When a child kicks a track, the shock runs back into the steering gears. This wheel has to drive in normal use and let go before teeth break.

It sits on a nylon hub 6 mm in diameter, between a shoulder and the hub's end 3 mm further on. The hub has 14 notches, 0.45 mm deep, with 45° flanks. A nylon pinion of 8 teeth, module 0.5, 20°, shift +0.3, drives the wheel from 13.5 mm away. The pinion has no backlash allowance, so the wheel must have it. The case leaves a radius of 12.25 mm.

The wheel must pass 29 N mm to the hub, the motor's stall, without slipping, and slip below 50 N mm in both directions, again and again. There is no room for a separate spring. Grease is present. Build rate: 100,000 a year.

With no room for a spring, the wheel must be its own. Acetal bends repeatedly without setting and slides well on nylon, so I mould gear and springs as one piece, 3 mm thick.

A centre distance of 13.5 mm gives 54 teeth in all, so the wheel has 46. Inside its rim two leaves, 0.8 mm thick, span the opening on either side of the hub. Each carries a nose with 45° flanks that sits in a notch with 0.04 mm of preload. Equal flanks make it slip alike both ways.

Two spokes widen into shoes, bored to 6.1 mm, which centre the wheel so that the leaves need not.

To ride out, a nose lifts about 0.39 mm. Over a 17 mm span that bends the leaf to 12 x 2800 x 0.8 x 0.39 / 17² = 36 MPa, well below yield. I estimate slip at 38 to 46 N mm; it has to be measured.

The part in CadQuery (millimetres):

```python
"""Clutch gear."""

import math
import cadquery as cq

MODULE, SHIFT, BACKLASH = 0.5, 0.3, 0.1
STEER_Z = (46, 8)
IDLER_X = (-0.6, 4.3, 7.3, 7.6)
CLUTCH_D = 6
CLUTCH_PLAY = 0.1
CLUTCH_RIM_R = 9.3
NOTCH_DEPTH = 0.45
NOSE_R = 0.25
NOSE_PRELOAD = 0.04
LEAF_Y, LEAF_T, LEAF_FILLET = 3.2, 0.8, 0.6  # the two leaves that carry the noses
SHOE_X, SHOE_W, SPOKE_W = 2.5, 4.4, 2.2  # two spokes widen into the shoes that centre the wheel on the hub


def gear_outline(teeth):
    """Involute teeth of 20 degrees. A wheel has a gap on the x axis."""
    shift, pitch, angle = -SHIFT, MODULE * teeth / 2, math.radians(20)
    base, tip, root = pitch * math.cos(angle), pitch + MODULE * (1 + shift), pitch - MODULE * (1.25 - shift)
    involute = lambda r: math.sqrt(max((r / base) ** 2 - 1, 0)) - math.acos(min(base / r, 1))
    half = lambda r: (MODULE * (math.pi / 2 + 2 * shift * math.tan(angle)) - BACKLASH) / (2 * pitch) + involute(pitch) - involute(r)
    at = lambda r, a: (r * math.cos(a), r * math.sin(a))
    step, middle = math.tau / teeth, (base + tip) / 2
    outline = cq.Workplane("XY").moveTo(*at(base, step / 2 - half(base)))
    for k in range(teeth):
        a = (k + 1 / 2) * step
        outline = (
            outline.threePointArc(at(middle, a - half(middle)), at(tip, a - half(tip)))
            .lineTo(*at(tip, a + half(tip)))
            .threePointArc(at(middle, a + half(middle)), at(base, a + half(base)))
            .lineTo(*at(root, a + half(base)))
            .lineTo(*at(root, a + step - half(base)))
            .lineTo(*at(base, a + step - half(base)))
        )
    return outline.close()


def make_clutch_gear():
    """A steering gear that slips on its hub. Its noses ride out of the hub's notches at an estimated 38 to 46 N mm."""
    point, rim, width = CLUTCH_D / 2 - NOTCH_DEPTH - NOSE_PRELOAD, CLUTCH_RIM_R, IDLER_X[2] - IDLER_X[1]
    nose = LEAF_Y - point
    leaf = (
        cq.Workplane("XY")
        .polyline([
            (-rim, LEAF_Y), (-nose, LEAF_Y), (0, point), (nose, LEAF_Y),
            (rim, LEAF_Y), (rim, LEAF_Y + LEAF_T), (-rim, LEAF_Y + LEAF_T),
        ])
        .close()
        .extrude(width)
    )
    leaf = leaf.edges("|Z").filter(lambda e: abs(abs(e.Center().x) - nose) < 0.01).fillet(LEAF_FILLET)
    leaf = leaf.edges("|Z").edges("<Y").fillet(NOSE_R)
    spokes = (
        cq.Workplane("XY")
        .polyline([(SHOE_X, -SHOE_W / 2), (rim + 0.1, -SPOKE_W / 2), (rim + 0.1, SPOKE_W / 2), (SHOE_X, SHOE_W / 2)])
        .close()
        .extrude(width)
        .mirror("YZ", union=True)
    )
    windows = (
        cq.Workplane("XY")
        .circle(rim)
        .extrude(width)
        .cut(spokes)
        .union(cq.Workplane("XY").circle((CLUTCH_D + CLUTCH_PLAY) / 2).extrude(width))
        .cut(leaf)
        .cut(leaf.mirror("XZ"))
    )
    windows = windows.edges("|Z").filter(lambda e: abs(e.Center().x) > CLUTCH_D).fillet(LEAF_FILLET)
    return gear_outline(STEER_Z[0]).extrude(width).cut(windows)


result = make_clutch_gear()
```
